A drone's airspeed probe sticks out of the left wing's leading edge, and the thin skin there cannot hold it. We need a holder inside the nose, 60 a year.

The probe's stem is 8 mm across and 17 long. It lies on the chord plane and points straight ahead; the leading edge is swept back 2.6°. Measured aft from the leading edge on the probe's line, the nose is free inside to 4.8 mm above and 2.4 below the chord plane at 2 mm, and to 14.4 above and 6.9 below at 13 mm. What bounds this room is a 0.3 mm strip that laps the skins' seam from inside; the holder is bonded to it with 0.12 mm of epoxy.

A foam lining starts 15 mm back. A rib stands 13 mm outboard of the probe. Two hoses leave the stem's rear end. Someone will knock the probe: allow 20 N sideways at its tip, 47 mm ahead of the edge. It must be possible to change a broken one.

The holder can only be stiff if it fills the nose, and that is a swept, tapering, lopsided shape. Printing it in PA12 gives the fit without a tool.

It runs from 2 to 13 mm behind the leading edge, which keeps it clear of the lining, and 11 mm to each side of the probe, clear of the rib. The whole curved front is bonded, so a knock of about 1.1 N·m spreads over a 22 mm width of nose and does not tear a hole in the skin.

The bore is 8.2 mm, parallel to the flight direction and not square to the swept edge. The extra 0.2 mm is for silicone. No blade reaches into 0.1 mm a side behind the probe's 12 mm boss, but the silicone shears when the boss is twisted with pliers. So the probe can be changed, once its hoses are off the sensor under the servo cover. Near the front the nose is shallower than the stem, so the bore is open underneath there. The rear 8 mm or so surrounds the stem fully.

The part in CadQuery (millimetres):

```python
"""Pitot block, at its place in the left wing.

x runs aft, y to the right from the drone's middle, and z = 0 is the chord plane. The leading edge on the probe's line is at x = 595.2, y = -1262.
The block is drawn on the right side and mirrored at the end.
"""

import math
import cadquery as cq

UPPER, LOWER = 1, -1
BOND = 0.12  # epoxy line between a skin and what it covers
ROOT_Y = 124
PLANFORM = (ROOT_Y, 544, 997, 0.045, -0.082)  # at a station: y, leading edge, trailing edge; then the sweep of both, mm a mm
AEROFOIL = {UPPER: (0.24, 0.01, 1), LOWER: (0.05, 0.09, 4)}  # each face is sqrt(t) (1 - t) (a + b (1 - t) ^ n) of the chord: a, b, n
SKIN = 0.3  # wall of the outer panels
EDGE = 1.2  # half the trailing edge
PITOT_Y = 1262
PITOT_STEM = 8
PITOT_BLOCK = 13


def chord_ends(y):
    y0, lead, trail, lead_sweep, trail_sweep = PLANFORM
    return lead + lead_sweep * (y - y0), trail + trail_sweep * (y - y0)


def ordinate(face, t, chord):
    a, b, n = AEROFOIL[face]
    return face * (chord * math.sqrt(t) * (1 - t) * (a + b * (1 - t) ** n) + t * EDGE)


def aerofoil(y, wall, upto):
    """The section at y, so far under the skin, as far aft as a share of the chord."""
    lead, trail = chord_ends(y)
    chord, count, curves = trail - lead, 16, []
    for face in (UPPER, LOWER):
        points = [cq.Vector(lead + wall, y, 0)]
        for k in range(1, count + 1):
            t = upto * (k / count) ** 2
            z = ordinate(face, t, chord)
            normal = cq.Vector(ordinate(face, t - 1e-5, chord) - z, 0, 1e-5 * chord).normalized() * face
            points.append(cq.Vector(lead + t * chord, y, z) - normal * wall)
        tangents = [
            cq.Vector(0, 0, points[1].z),
            (points[-1] - points[-2]) * 1.5 - (points[-2] - points[-3]) * 0.5,
        ]
        curves.append(cq.Edge.makeSpline(points, tangents, parameters=list(range(count + 1)), scale=False))
    end = cq.Edge.makeLine(curves[0].endPoint(), curves[1].endPoint())
    return cq.Wire.assembleEdges([curves[0], end, curves[1]])


def panel(wall, y0, y1):
    """The body of the wing between two stations, so far under its skin."""
    return cq.Solid.makeLoft([aerofoil(y, wall, 0.98 - wall / 16) for y in (y0, y1)], True)


lead = chord_ends(PITOT_Y)[0]
block = cq.Workplane("XY", origin=(lead + 2, PITOT_Y, 0)).box(PITOT_BLOCK - 2, 40, 100, centered=(False, True, True))
stem = cq.Workplane("YZ", origin=(lead - 30, PITOT_Y, 0)).circle(PITOT_STEM / 2 + 0.1).extrude(60)

holder = (
    cq.Workplane(obj=panel(2 * SKIN + 2 * BOND, PITOT_Y - 11, PITOT_Y + 11))
    .intersect(block)
    .cut(stem)
)

result = holder.mirror("XZ")
```
